A latch holds the charged cams of a circuit breaker's spring drive by propping this roller, which sits on the side of one cam.
- The roller's axis is 23 mm from the cam shaft's. A sleeve of 28 mm diameter turns with the shaft beside it.
- It runs on a drawn cup needle bearing, 9 mm outside and 9 mm long, on a 5 mm pin.
- Between the cam's face and the pin's head there are 9.4 mm.
- The latch is 5 mm thick and begins 0.5 mm from the cam's face. Its end will be shaped to suit the roller's diameter.
- The charged springs turn the cam with an estimated 7 N m, which puts 0.3 kN on the roller.
- The closing coil must free the latch with 18 N, applied 37 mm from the latch's pivot. The roller bears 70 mm from that pivot.
- Needed: 2,000 a year.

A fixed stop would defeat the coil. Steel sliding on steel gives about 0.15 x 0.3 kN = 45 N of friction at the latch's end, and 45 x 70 / 37 = 85 N at the coil, which has 18 N. The latch must therefore roll off, and the part is a plain ring round the needle bearing.

Its bore is 8.97 mm, so the 9 mm cup is pressed in. The outside is 12 mm, which leaves a wall of 1.5 mm round the cup and 3 mm of air to the sleeve on the cam shaft. At 9 mm long it covers the whole bearing and has 0.2 mm of play at each end. The latch lies fully on its face.

The load bears on a line only 5 mm long, about 60 N on each millimetre, always against the same narrow latch. So the ring is turned from 42CrMo4, hardened to 54 HRC, and ground inside and out.

The part in OpenSCAD (millimetres):

```openscad
// Stop roller. Rolls off the closing latch, so that the coil needs 11 N with all springs; there it gives 18 N at 85 % of its voltage

$fn = 96;

TIGHT = 0.03;  // off the bore, so that the needle bearing's cup is pressed in
STOP_ROLLER_D = 12;
STOP_NEEDLES = [5, 9, 9];


// Revolves a sleeve about z, from z = 0 upward, with both outer ends chamfered by lead.
module turned(d, long, bore, lead = 0.4) {
    rotate_extrude()
        polygon([
            [bore / 2, 0],
            [d / 2 - lead, 0],
            [d / 2, lead],
            [d / 2, long - lead],
            [d / 2 - lead, long],
            [bore / 2, long]
        ]);
}


turned(STOP_ROLLER_D, STOP_NEEDLES[2], bore = STOP_NEEDLES[1] - TIGHT, lead = 0.2);
```
